- Floor of a quadcopter's body; it carries the boards and joins four arms below to eight standoffs above. Datum: centre of the craft, nose toward -y, mm.
- Standoffs, 5 across, M3: x ±24 at y -92, -34, 34 and 109. The middle four also locate the arms.
- Inner arm screws at (±7.9, ±23.9), each in a knurled nut with a 4.2 shank and a 5.6 flange on top.
- M3 screws for two 30.5 x 30.5 patterns, centred at y 0 and 82.
- Side covers' tabs, 3 long and 2.5 thick, 2.95 over the crush ribs on their faces: x ±22.75 at y -85.4, -40.6, ±27.4, 40.6 and 102.4.
- Camera cheeks' tabs, 12 x 2, at (±10.5, -80).
- A 915 MHz dipole is tied across the tail at y 114.5; a 13 mm capacitor is tied down at y 52.
- At full thrust each arm pushes up with 160 N at its standoff and pulls its nut down with 138 N.
- Outdoors, dry; 2,000 a year.

The standoffs stand right over the arms' upward push; the pull on the nuts bends the plate between them. The nut's flange bears on 10.8 mm², which makes 13 MPa, light for phenolic laminate. That material also doesn't conduct beside the dipole, and it is routed from 3 mm sheet without a tool of its own.

The body is 56 mm wide and widens to 68 mm at the arms. That leaves 8 mm of material outside the middle standoffs' holes, where the arms push, against about 2 mm at the ends. Those four holes are 3.1 mm, to place the arms closely; the other M3 holes are 3.3 mm.

Cover slots are 2.85 mm wide, 0.1 mm less than the tabs over their crush ribs, so that each cover, once pushed home, stands upright by itself during assembly. The cheeks' slots are 2.15 mm wide, because the camera should not rattle, and their round ends centre each tab by its corners. Three windows between the holes take out about 8 g. Small slots at the tail and at y 52 pass the cable ties.

CAD program (build123d, mm):

```python
"""Bottom plate."""

import math
from build123d import *

MOTOR_X, MOTOR_Y = 125, 97
SIDES = (-1, 1)
BOTTOM_T = 3
M3_CLEAR = 3.3
M3_CLOSE = 3.1
BODY_HALF, WAIST_HALF, TAIL_Y = 28, 34, 117
NOSE = [(7, -90, 2), (8.5, -97, 1), (13.5, -97, 2), (19, -109, 2.5), (BODY_HALF, -96, 8)]
BOTTOM_SIDE = [(BODY_HALF, -48, 8), (WAIST_HALF, -38, 8), (WAIST_HALF, 38, 8), (BODY_HALF, 48, 8), (BODY_HALF, TAIL_Y, 6)]
POST_X, POST_D = 24, 5
NOSE_POST_Y, ARM_POST_Y, TAIL_POST_Y = -92, 34, 109
POST_YS = (NOSE_POST_Y, -ARM_POST_Y, ARM_POST_Y, TAIL_POST_Y)
ARM_RUN = Vector(MOTOR_X - POST_X, MOTOR_Y - ARM_POST_Y)  # an arm's axis runs from its standoff to its motor
ROOT_PITCH = 19  # between an arm's two screws
ROOT_BOLT = tuple(Vector(POST_X, ARM_POST_Y) - ARM_RUN.normalized() * ROOT_PITCH)[:2]
PRESS_NUT_HOLE = 4.2
STACK_PITCH = 30.5  # the 30.5 x 30.5 board pattern
VTX_Y = 82
BOTTOM_VENTS = [(-54, 30, 24), (0, 30, 18), (VTX_Y, 20, 36)]  # y, width, length
VENT_R, TAB_PLAY, CHEEK_PLAY = 4, 0.35, 0.15
COVER_T = 2.5
COVER_GAP = 0.5
COVER_X = POST_X - COVER_T
TAB_L = 3
TAB_IN = 3.6
TAB_ROOT = 0.7
CAMERA_W = 19
CAMERA_Y = -80
CHEEK_T = 2
CHEEK_TAB = 12
CHEEK_X = (CAMERA_W + CHEEK_T) / 2
CAPACITOR_D = 13
CAPACITOR_TIE_Y = 52
DIPOLE_BLOCK = (22, 5, 4)
TIE_X = 7.5
TIE_W = 2.5
TIE_T = 1
POSTS = [(s * POST_X, y) for y in POST_YS for s in SIDES]
ARM_POSTS = [(s * POST_X, e * ARM_POST_Y) for e in SIDES for s in SIDES]
END_POSTS = [p for p in POSTS if p not in ARM_POSTS]
ROOT_BOLTS = [(s * ROOT_BOLT[0], e * ROOT_BOLT[1]) for e in SIDES for s in SIDES]
STACK = [(s * STACK_PITCH / 2, e * STACK_PITCH / 2) for e in SIDES for s in SIDES]
COVERS = [((a + b) / 2, b - a - POST_D - 2 * COVER_GAP) for a, b in zip(POST_YS, POST_YS[1:])]  # middle, length


def outline(corners):
    """A face from corners (x, y, radius)."""
    with BuildSketch() as sketch:
        Polygon(*[c[:2] for c in corners], align=None)
        for radius in sorted({c[2] for c in corners} - {0}):
            fillet([sketch.vertices().sort_by_distance((x, y, 0))[0] for x, y, r in corners if r == radius], radius)
    return sketch.sketch


def both_sides(half):
    return [*half, *[(-x, y, r) for x, y, r in reversed(half)]]


def tab_slots(cheek_play):
    """The slots that take the tabs of covers and cheeks. Their round ends centre a cheek's tab by its corners."""
    with BuildSketch() as sketch:
        with Locations(*[(s * (COVER_X + COVER_T / 2), y + e * (length / 2 - TAB_IN)) for y, length in COVERS for s in SIDES for e in SIDES]):
            SlotCenterToCenter(TAB_L + 2 * (TAB_ROOT - TAB_PLAY), COVER_T + TAB_PLAY, rotation=90)
        with Locations(*[(s * CHEEK_X, CAMERA_Y) for s in SIDES]):
            width = CHEEK_T + cheek_play
            SlotCenterToCenter(CHEEK_TAB - math.sqrt(width**2 - CHEEK_T**2) + cheek_play / 2, width, rotation=90)
    return sketch.sketch


with BuildPart() as plate:
    extrude(outline(both_sides(NOSE + BOTTOM_SIDE)), BOTTOM_T)
    extrude(tab_slots(CHEEK_PLAY), BOTTOM_T, mode=Mode.SUBTRACT)
    with BuildSketch():
        with Locations(*END_POSTS, *STACK, *[(x, y + VTX_Y) for x, y in STACK]):
            Circle(M3_CLEAR / 2)
        with Locations(*ARM_POSTS):
            Circle(M3_CLOSE / 2)
        with Locations(*ROOT_BOLTS):
            Circle(PRESS_NUT_HOLE / 2)
        for y, width, length in BOTTOM_VENTS:
            with Locations((0, y)):
                RectangleRounded(width, length, VENT_R)
        with Locations(*[(s * TIE_X, TAIL_Y - DIPOLE_BLOCK[1] - TIE_T) for s in SIDES]):
            SlotCenterToCenter(TIE_W, 2 * TIE_T)  # for the dipole's ties
        with Locations(*[(s * (CAPACITOR_D + TIE_T) / 2, CAPACITOR_TIE_Y) for s in SIDES]):
            SlotCenterToCenter(TIE_W, 2 * TIE_T, rotation=90)  # for the capacitor's tie
    extrude(amount=BOTTOM_T, mode=Mode.SUBTRACT)

result = plate.part
```
